Design the outer cover of a track wheel on a pool cleaner, 8,000 a year: it closes the hollow wheel and keeps the track from walking off outward, against a side push of up to 20 N when the robot turns. From the outer face of the wheel's web, the drum's edge stands 11.5 mm out with a bore of 131.6 mm; the track's cogs end at 10.5 mm and reach in to 69 mm radius, while its band runs at 73 mm radius out to 14.5 mm. Twelve ribs stand 5 mm high on the web, from 22 mm radius outward. Three M5 screws on a 28 mm circle hold cover and wheel to the axle, through steel sleeves 7 mm across, whose 9.5 mm heads seat 2.5 mm above the web. It works in chlorinated water and sun.

The cogs decide the diameter. At 72 mm radius the rim overlaps their ends by 3 mm and stays 1 mm inside the running band, so it guides the track without rubbing on the band.

A lip of 65.5 mm radius enters the drum by 2.5 mm, with 0.3 mm of play all round, and guides the cover on; the sleeves, in holes at most 0.1 mm wider, then centre it. From the rim the face dishes inward to a flat centre 3 mm thick, which clears the web's ribs by 0.5 mm. Three bosses reach from there down to the web, with 10 mm counterbores for the sleeves' heads. The sleeves carry the screws' pull, so the plastic can't creep and let them loosen.

ASA stands sun and pool water. All features lie along the axle, so the mould needs no slides; pins in the cavity form the counterbores.

The model, in FreeCAD:

```python
"""Wheel face. z points outward along the axle and counts from the robot's centre plane: the outer face of the wheel's web lies at WEB_IN + WEB_T = 164.5."""

import math
import FreeCAD as App
import Part
from FreeCAD import Vector

DRAFT = 1
FINE_DRAFT = 0.6
WALL = 3
DRUM_OUT = 176
DRUM_WALL = 2.4
GROOVE_R = 68.5
WEB_IN, WEB_T = 161, 3.5
FACE_R, FACE_OUT, DISH_X, DISH_FLAT_R, RING_R, RING_X = 72, 180, 173, 22, 51, 178
HUB_SCREW_R, HUB_SCREW_ANGLE, HUB_SEAT = 14, -3, 167
WHEEL_LIMITER = (5.3, 7, 9.5)


def lean(height, angle):
    return height * math.tan(math.radians(angle))


def bolt_circle(radius, count, start):
    return [(radius * math.cos(a), radius * math.sin(a)) for a in (math.radians(start + k * 360 / count) for k in range(count))]


def pins(places, d, z0, z1, draft=FINE_DRAFT):
    """Bosses or core pins that are d across at z0 and narrow toward z1."""
    height = abs(z1 - z0)
    direction = Vector(0, 0, 1 if z1 > z0 else -1)
    return [Part.makeCone(d / 2, d / 2 - lean(height, draft), height, Vector(x, y, z0), direction) for x, y in places]


def hub_screws():
    return bolt_circle(HUB_SCREW_R, 3, HUB_SCREW_ANGLE)


def polyline(*points):
    return Part.makePolygon([Vector(x, 0, z) for x, z in points]).Edges


def arc(start, middle, end):
    return Part.Arc(*[Vector(x, 0, z) for x, z in (start, middle, end)]).toShape()


def tangent_arc(start, end, tangent):
    """Arc from start to end that leaves start along tangent."""
    dx, dz = end[0] - start[0], end[1] - start[1]
    chord, length = math.hypot(dx, dz), math.hypot(*tangent)
    ux, uz = dx / chord, dz / chord
    tx, tz = tangent[0] / length, tangent[1] / length
    # the arc's middle lies on the bisector of tangent and chord
    k = chord / 2 / (1 + ux * tx + uz * tz)
    return arc(start, (start[0] + k * (ux + tx), start[1] + k * (uz + tz)), end)


def make_wheel_face():
    lip_r, under = GROOVE_R - DRUM_WALL - 0.6, DISH_X - WALL
    edges = [
        *polyline((0, DISH_X), (DISH_FLAT_R, DISH_X)),
        tangent_arc((DISH_FLAT_R, DISH_X), (RING_R, RING_X - 0.8), tangent=(1, 0)),
        *polyline((RING_R, RING_X - 0.8), (RING_R + 0.6, RING_X + 0.4)),
        arc((RING_R + 0.6, RING_X + 0.4), (lip_r - 7, FACE_OUT - 0.3), (FACE_R - 4, FACE_OUT)),
        tangent_arc((FACE_R - 4, FACE_OUT), (FACE_R, DRUM_OUT + 0.5), tangent=(1, -0.05)),
        *polyline((FACE_R, DRUM_OUT + 0.5), (FACE_R, DRUM_OUT), (lip_r, DRUM_OUT), (lip_r - 0.1, DRUM_OUT - 2.5), (lip_r - 1.8, DRUM_OUT - 2.5), (lip_r - 2, DRUM_OUT + 0.7), (RING_R, RING_X - 3.4)),
        tangent_arc((DISH_FLAT_R, under), (RING_R, RING_X - 3.4), tangent=(1, 0)),
        *polyline((DISH_FLAT_R, under), (0, under), (0, DISH_X)),
    ]
    profile = Part.Face(Part.Wire(edges))
    face = profile.revolve(Vector(0, 0, 0), Vector(0, 0, 1), 360)
    face = face.fuse(pins(hub_screws(), 14.5, under + 1, WEB_IN + WEB_T, DRAFT))
    face = face.cut(pins(hub_screws(), 10, DISH_X + 1, HUB_SEAT, DRAFT))
    face = face.cut(pins(hub_screws(), WHEEL_LIMITER[1] + 0.1, HUB_SEAT, WEB_IN))
    return face


result = make_wheel_face()
Part.show(result)
```
